A three-drawer freezer rack needs a rear closure that stops the drawers, holds the frame square and serves as its rear posts. Four horizontal levels end 1.2 mm ahead of the rack's rear face. Their side flanges, turned up on the lower three and down on the top one, are 14 mm high, with outer faces 136 mm apart and centres 7, 74, 141 and 195 mm above the base. Three drawers of up to 12.7 N each are pushed home against the part by hand. The rack is 202 mm high and its place 140 mm wide; it sees -86 °C, washing and autoclaving at 121 °C. We need 1,000 a year.

One folded panel can do all three jobs. A flat sheet across the rear resists racking in its own plane and gives the drawers a broad stop. Two flanges folded forward lap the levels and replace separate rear posts.

I use 0.6 mm stainless steel 304. The flanges' inner faces are 136 mm apart, to fit over the levels, which makes the panel 137.2 mm wide. They are 15 mm deep, enough for two spot welds at each joint. The spots are staggered, 5 mm apart both in depth and in height, so that an offset electrode tip can reach into the corner of each level.

The panel is 200 mm high and sits 1 mm clear of the rack's base and top, so it never carries the rack on a thin edge. It is laser-cut, with two brake bends.

The part in CadQuery (millimetres):

```python
"""Back. Stops the drawers and squares the frame; its flanges are the rear uprights.

Z = 0 is the panel's lower edge, 1 mm above the rack's base; X = 0 is the rack's rear face, and the flanges point to -X.
"""

import cadquery as cq

SHEET = 0.6  # shelves, back and trays
UPRIGHT_T = 1
SPOT_D, SPOT_DEPTH = 3, 0.1  # electrode dents, drawn on the pieces although they come with welding
WIDTH = 138
HEIGHT = 202
TIERS, TIER_PITCH = 3, 67
SHELF_W = WIDTH - 2 * UPRIGHT_T
FLANGE = 14
BACK_W = SHELF_W + 2 * SHEET
BACK_H, BACK_FLANGE = 200, 15
BACK_Z = (HEIGHT - BACK_H) / 2
SHELF_Z = [tier * TIER_PITCH for tier in range(TIERS)]
JOINT_Z = [z + FLANGE / 2 for z in SHELF_Z] + [HEIGHT - FLANGE / 2]
SPOT_STAGGER = 5
SIDES = (-1, 1)
BACK_SPOTS = [((s * SPOT_STAGGER - BACK_FLANGE) / 2, z - BACK_Z + s * rise * SPOT_STAGGER / 2)
              for z, rise in zip(JOINT_Z, [-1] * TIERS + [1]) for s in SIDES]  # an offset tip reaches into the corners


inside = (
    cq.Workplane("XY")
    .box(BACK_FLANGE, BACK_W - 2 * SHEET, BACK_H, centered=(False, True, False))
    .edges("|Z and >X")
    .fillet(SHEET)
    .translate((-BACK_FLANGE - SHEET, 0, 0))
)

back = (
    cq.Workplane("XY")
    .box(BACK_FLANGE, BACK_W, BACK_H, centered=(False, True, False))
    .edges("|Z and >X")
    .fillet(2 * SHEET)
    .translate((-BACK_FLANGE, 0, 0))
    .cut(inside)
)

for side in SIDES:
    dents = (
        cq.Workplane("XZ", origin=(0, side * BACK_W / 2, 0))
        .pushPoints(BACK_SPOTS)
        .circle(SPOT_D / 2)
        .extrude(side * SPOT_DEPTH)
    )
    back = back.cut(dents)

result = back
```
